Particles above 200 µm must stay in a pool cleaner's filter basket, and this sheet screens one of its two long walls. The wall is flat inside over 188 x 80 mm and has one row of four windows, each 40 mm wide and 66 mm high with 3 mm corners, at 45 mm pitch and centred on the sheet; the basket's plastic is moulded round the sheet and grips it beside the windows. Chlorinated water flows outward through it, with up to 0.07 bar when it clogs, and 60,000 sheets are needed a year.

One sheet for all four windows is quicker to lay in the mould than four small ones, and the bars between the windows then hold it too. The windows span 175 x 66 mm. I add 4 mm all round for the plastic to grip, which gives 183 x 74 mm and stays within the flat part of the wall.

The cloth is woven polyester, 0.2 mm thick, with openings of 180 µm, so it holds back what the basket must keep. A clogged window is loaded with 0.007 N/mm² x 40 x 66 mm = 18 N, which the grip on all four sides shares.

The outline is a plain rectangle with 2 mm corners, cut on a steel-rule die. The rounded corners fray less than sharp ones and don't fold over when the mould closes.

The model, in CadQuery:

```python
"""Long mesh."""

import cadquery as cq

MESH_T = 0.2
MESH_CORNER = 2
LONG_WINDOWS = (4, 40, 45)
WINDOW_Z = (112, 178)


def windows(kind):
    count, width, pitch = kind
    return [(mid - width / 2, mid + width / 2) for mid in (pitch * (k - (count - 1) / 2) for k in range(count))]


def mesh_size(kind):
    return 2 * windows(kind)[-1][1] + 8, WINDOW_Z[1] - WINDOW_Z[0] + 8


kind = LONG_WINDOWS

result = (
    cq.Workplane("XY")
    .rect(*mesh_size(kind))
    .extrude(MESH_T)
    .edges("|Z")
    .fillet(MESH_CORNER)
)
```
